A sheet-metal duct on the floor covers the cables between a robot station and its conveyor. One end of the duct must be held to the conveyor's front panel, and this piece makes the link.

- Duct: 60 mm high and 90 wide, 2 mm sheet. Its top is flat over 82 mm, between two bends, and ends at the panel.
- Panel: upright, with two M4 studs 25 mm either side of the duct's middle and 84 mm above the floor. Each stud has a flange 10 mm across and 1 mm thick.
- The panel moves up to 10 mm up or down as the conveyor is levelled; the duct stays on the floor.
- Both nuts must be reached from above the duct.
- It takes kicks, indoors.
- 200 a year.

The duct lies on the floor while the panel goes up and down, so the link needs vertical slots. Each is 4.5 mm wide for its M4 stud, with 20 mm between its end centres. That is the full 10 mm of levelling each way. The slots' middle is 24 mm above the duct's top, level with the studs.

The tab is a flat plate, 82 mm wide, standing on the duct's end. This is the whole flat part of the top, so it can be welded along a straight edge and stays off the bends. At 40 mm high it closes over the slots, with almost 4 mm of metal left above them.

I use 3 mm DC01, thicker than the duct, because a kick bends the tab about its lower edge. Laser cutting makes outline and slots together. The nuts sit in front of the panel, above the duct, in plain reach.

CAD program (build123d, mm):

```python
"""Floor duct tab. Its slots follow the conveyor as that is levelled.
Drawn lying flat: y points up from the duct's top, which is 60 above the floor, and z points away from the panel."""

from build123d import *

CLEARANCE = {3: 3.4, 4: 4.5, 5: 5.5, 6: 6.6, 8: 9, 10: 11, 12: 13.5}
SHEET = 2
END_FOOT = 10
FLOOR_DUCT = (90, 60)
DUCT_TAB = (40, 3, 25)


def both_sides(points, z=0):
    return [Vector(side * x, y, z) for x, y in points for side in (-1, 1)]


DUCT_TAB_POINTS = both_sides([(DUCT_TAB[2], 0.6 * DUCT_TAB[0])])

with BuildPart() as tab:
    with BuildSketch():
        Rectangle(FLOOR_DUCT[0] - 4 * SHEET, DUCT_TAB[0], align=(Align.CENTER, Align.MIN))
        with Locations(*DUCT_TAB_POINTS):
            SlotCenterToCenter(2 * END_FOOT, CLEARANCE[4], rotation=90, mode=Mode.SUBTRACT)
    extrude(amount=DUCT_TAB[1])

result = tab.part
```
